Two 4.5 mm steel cheeks, with inner faces 8.2 mm either side of the mid-plane and 10 mm H7 bores in line, support this pin, on which a clutch lever rocks through a lined dry bush of 10 mm bore and 15 mm length centred between them. The lever pulls square to the pin with up to 10 kN, and 6.5 kN at each stroke; the pin must not turn or creep out of the cheeks at 2,200 rpm, and it may take up to 36 mm along its axis. The pin goes in from one side, at 9,000 a year.

If the pin turned in the cheeks, they would wear. So one end has a 10.03 mm land that presses into its cheek, while the 9.98 mm journal slides through the far cheek and runs in the bush. The land starts 8.5 mm from the mid-plane, just inside its cheek and clear of the bush.

With the load spread over the bush, bending is 5,000 × (10.45 - 3.75) = 33.5 N m, or about 340 MPa. An 8 mm pin would see nearly twice that.

A press fit alone is not trusted at speed, so a standard 9.6 × 1.1 mm circlip groove lies outside each cheek, 0.1 mm clear of it. The grooves are beyond the loaded length. At 32 mm overall, 2.1 mm of shaft remains past each groove.

I turn it from 16MnCr5, case-harden it, and plunge-grind journal and land. Rounded ends lead it in.

The part in OpenSCAD (millimetres):

```openscad
// Fulcrum pin.

$fn = 96;

HEAD_T = 16;
EDGE = 0.3; // broken edges
BORE_D = 10;
FULCRUM_PIN_D = BORE_D - 0.02; // f7, as the bush asks
LAND_D = BORE_D + 0.03; // press fit in the near cheek
FULCRUM_PIN_L = 32;
FULCRUM_PIN_R = 0.8;
GROOVE_D = 9.6; // DIN 471, 10 mm shaft
GROOVE_W = 1.1;
CLEVIS_T = 25.4;
SLOT_W = HEAD_T + 0.4; // between the cheeks: the lever's thickness and its play
GROOVE_Z = CLEVIS_T / 2 + 0.1;
LAND_Z = SLOT_W / 2 + EDGE; // where the pin's land begins
eps = 0.01;

function arc(x, y, r, from, to) =
    [for (a = [from : 360 / $fn : to]) [x + r * cos(a), y + r * sin(a)]];

module groove() {
    translate([0, 0, GROOVE_Z])
        difference() {
            cylinder(r = BORE_D, h = GROOVE_W);
            translate([0, 0, -eps])
                cylinder(d = GROOVE_D, h = GROOVE_W + 2 * eps);
        }
}

module pin() {
    end_z = FULCRUM_PIN_L / 2 - FULCRUM_PIN_R;

    difference() {
        rotate_extrude()
            polygon(concat(
                [[0, -FULCRUM_PIN_L / 2]],
                arc(FULCRUM_PIN_D / 2 - FULCRUM_PIN_R, -end_z, FULCRUM_PIN_R, -90, 0),
                [[FULCRUM_PIN_D / 2, LAND_Z], [LAND_D / 2, LAND_Z]],
                arc(LAND_D / 2 - FULCRUM_PIN_R, end_z, FULCRUM_PIN_R, 0, 90),
                [[0, FULCRUM_PIN_L / 2]]
            ));
        groove();
        mirror([0, 0, 1]) groove();
    }
}

pin();
```
